- Keeps a Ø16 cable bundle off a hollow motor shaft that spins round it at 4,140 rpm. The tube turns with the joint's output, at up to 41 rpm. Heights z from the joint's rear face.
- Output flange: holds the tube in a Ø20 seat, z 67–71.3; above it the bore is Ø18.
- Steel seal sleeve: inside Ø20, outside Ø20.56, z 59–67, pushed on from the rear.
- Motor shaft: bore Ø22, narrowing to Ø21.5 from z 55.
- Rear cover: bore Ø20.8, z 0–5, with a rubber dust ring of Ø19.3 inside and 1.5 cord at z 2.5, which rubs on the tube.
- The tube may not stand out behind z 0.
- Load: seal friction and the cables' rubbing.
- Quantity: 1,500 a year.

Between a 16 mm bundle and a 22 mm bore there are 3 mm a side for play, wall and running gap. I give the tube an 18 mm bore and a 0.9 mm wall. At 19.8 mm outside it runs 1.1 mm clear of the shaft's 22 mm bore.

It is 6061-T6. So thin a tube would bend under the tool, so the outside is turned while the bar is still solid and held on a centre; the bore follows.

The front end, from z 58.5, is 20.04 mm across for the presses of flange and sleeve. The rest is 0.24 mm smaller, so the sleeve slides freely along the tube until it reaches its seat. A short taper leads it on.

The dust ring would wear bare aluminium. The tube is therefore hard anodised, with the press seat masked. Both mouths of the bore are chamfered 0.2 mm for the cables.

The model, in FreeCAD:

```python
"""Cable tube."""

import FreeCAD as App
import Part
from FreeCAD import Vector

BORE_D = 18
EDGE = 0.3  # edge break and lead-in
FLANGE_PILOT_Z = 67
TUBE_TOP_Z = 71.3
TUBE_D, TUBE_FREE_D, TUBE_PRESS, TUBE_END_Z = 20, 19.8, 0.04, 0.3
SLEEVE_L = 8
SLEEVE_Z = FLANGE_PILOT_Z - SLEEVE_L
RING_EDGE = 0.2

bore_r = BORE_D / 2
free_r = TUBE_FREE_D / 2
press_r = (TUBE_D + TUBE_PRESS) / 2

# half section (r, z), with the edge breaks drawn in
TUBE_SECTION = [
    (bore_r, TUBE_END_Z + RING_EDGE),
    (bore_r + RING_EDGE, TUBE_END_Z),
    (free_r - EDGE, TUBE_END_Z),
    (free_r, TUBE_END_Z + EDGE),
    (free_r, SLEEVE_Z - 1),
    (press_r, SLEEVE_Z - 0.5),
    (press_r, TUBE_TOP_Z - EDGE),
    (press_r - EDGE, TUBE_TOP_Z),
    (bore_r + RING_EDGE, TUBE_TOP_Z),
    (bore_r, TUBE_TOP_Z - RING_EDGE),
]

points = [Vector(r, 0, z) for r, z in TUBE_SECTION]
section = Part.Face(Part.makePolygon(points + points[:1]))
tube = section.revolve(Vector(0, 0, 0), Vector(0, 0, 1), 360)

result = tube
Part.show(result)
```
